Design the rear wall of a benchtop vacuum reactor's base, 30 a year. It carries the base's connections, so the floor tray comes off alone.

Datum: bench z = 0, mid-width x = 0, y backward; outer face y = 120. The cover, an inverted U, is 397 mm wide inside, spans z = 7 to 84.5, and has M4 side holes at y = 103, z = 19 and 70. Stay behind y = 92. The tray's edge bears inside: M4 at x = 0 and ±130, z = 19.

Connections at (x, z):
- M15 port (-172, 45); 11.1 mm union (172, 45)
- 9.5 mm bushes (-50, 50), (0, 50)
- M8 sockets (66, 58), (38, 58), (-92, 52)
- M4 earth stud (-120, 50)
- M4 threads (-85, 31), (-32.5, 50), (-17.5, 50)
- stand, M4: x = 124 and 142, z = 34 and 56

A 20 N knock may hit the stand at z = 467. Warm air leaves near the top.

The knock sets the thickness. It puts 20 N x 422 mm = 8.4 N m into four screws close together, so the wall is 3 mm mild steel; at half that it would bend eight times as far.

Laser cutting makes all the holes in one go and needs no tool, which suits 30 a year. Two bends turn the ends forward into 26 mm flanges, which take the cover's side screws in pressed-in M4 nuts and stop at y = 94. The other three M4 threads are pressed-in nuts too, in 5.4 mm holes.

The panel is 396.4 mm wide, 0.3 mm short of the cover at each side, for powder coat and bending error. Its middle reaches the cover's underside; the ends stop 2 mm lower, clear of the cover's inside bends.

Eleven upright slots of 4 x 14 mm, centred at z = 73, let the warm air out above most of the connections.

The model, in CadQuery:

```python
"""Rear panel."""

import cadquery as cq

BASE_W, BASE_D, DECK_Z = 400, 265, 86
SHEET = 1.5
RELIEF = 2
PANEL_T, PANEL_BEND_R, PANEL_FLANGE_W = 3, 3, 26
OVERHANG = 12.5
WALL_X, PANEL_Y, UNDER_DECK = BASE_W / 2 - SHEET, BASE_D / 2 - OVERHANG, DECK_Z - SHEET
SIDE_PLAY = 0.3  # at each side of chassis and rear panel in the cover
INNER_HALF = WALL_X - SIDE_PLAY
FOOT_H = 7
LIP_HALF = 191
LOW_SCREW_Z = 19
LIP_SCREW_X = (-130, 0, 130)
PANEL_SCREW_Y, PANEL_SCREW_Z = 103, (LOW_SCREW_Z, 70)
AIR_SLOTS = 11
AIR_SLOT_W = 4
AIR_SLOT_PITCH = 10
PANEL_SLOT_L, PANEL_SLOT_X, PANEL_SLOT_Z = 14, -85, 73
M4_CLEAR = 4.5
CLINCH_HOLE = 5.4
BULKHEAD_HOLE = 11.6
REAR_LINE_Z = 45
REAR_LINE_X = 172
NECK_HOLE = 15.5
STAND_AT = (133, 138.5, 384.5)
HOLDER_HOLES = [(x, z) for z in (34, 56) for x in (-9, 9)]
TERMINAL_X, TERMINAL_Z, TERMINAL_PITCH = -25, 50, 50  # the pair's middle
TERMINAL_HOLE = 10
SOCKETS = [(66, 58), (38, 58), (-92, 52)]  # head, display, interlock, each with room for fingers round its plug
SOCKET_HOLE = 8.5
EARTH_X = -120
EARTH_Z = 50
GUARD_SCREW_X = 7.5
CLIP_AT = (-85, 31)

PANEL_SCREWS = [(PANEL_SCREW_Y, z) for z in PANEL_SCREW_Z]
HOLDER_BOLTS = [(STAND_AT[0] + x, z) for x, z in HOLDER_HOLES]
TERMINALS = [(TERMINAL_X + side * TERMINAL_PITCH / 2, TERMINAL_Z) for side in (-1, 1)]
LEAD_SCREWS = [CLIP_AT, *[(TERMINAL_X + side * GUARD_SCREW_X, TERMINAL_Z) for side in (-1, 1)]]
FLOOR_SLOTS = [((k - (AIR_SLOTS - 1) / 2) * AIR_SLOT_PITCH, 0) for k in range(AIR_SLOTS)]
PANEL_SLOTS = [(PANEL_SLOT_X + x, PANEL_SLOT_Z) for x, _ in FLOOR_SLOTS]
REAR_HOLES = {"screws": (M4_CLEAR, [*[(x, LOW_SCREW_Z) for x in LIP_SCREW_X], *HOLDER_BOLTS, (EARTH_X, EARTH_Z)]),
              "bulkhead union": (BULKHEAD_HOLE, [(REAR_LINE_X, REAR_LINE_Z)]), "pump port": (NECK_HOLE, [(-REAR_LINE_X, REAR_LINE_Z)]),
              "terminals": (TERMINAL_HOLE, TERMINALS), "signal sockets": (SOCKET_HOLE, SOCKETS),
              "clinch nuts of clip and guard": (CLINCH_HOLE, LEAD_SCREWS)}

# Carries every connection, so that the chassis comes off alone, and is thick enough for a knock on the stand
tip, inner, back, outer_r = PANEL_Y - PANEL_FLANGE_W, INNER_HALF - PANEL_T, PANEL_Y - PANEL_T, PANEL_BEND_R + PANEL_T
height = UNDER_DECK - RELIEF - FOOT_H

inside = (
    cq.Workplane("XY", origin=(0, tip, FOOT_H))
    .box(2 * inner, back - tip, height, centered=(True, False, False))
    .edges("|Z and >Y").fillet(PANEL_BEND_R)
)
lip = (
    cq.Workplane("XY", origin=(0, PANEL_Y - PANEL_T / 2, UNDER_DECK - RELIEF))
    .box(2 * LIP_HALF, PANEL_T, RELIEF, centered=(True, True, False))
)
panel = (
    cq.Workplane("XY", origin=(0, tip, FOOT_H))
    .box(2 * INNER_HALF, PANEL_FLANGE_W, height, centered=(True, False, False))
    .edges("|Z and >Y").fillet(outer_r)
    .cut(inside)
    .union(lip)
)

rear = cq.Workplane("XZ", origin=(0, PANEL_Y, 0))
for d, places in REAR_HOLES.values():
    panel = panel.cut(rear.pushPoints(places).circle(d / 2).extrude(PANEL_T))
panel = panel.cut(rear.pushPoints(PANEL_SLOTS).slot2D(PANEL_SLOT_L, AIR_SLOT_W, 90).extrude(PANEL_T))

panel = panel.cut(cq.Workplane("YZ").pushPoints(PANEL_SCREWS).circle(CLINCH_HOLE / 2).extrude(WALL_X, both=True))

result = panel
```
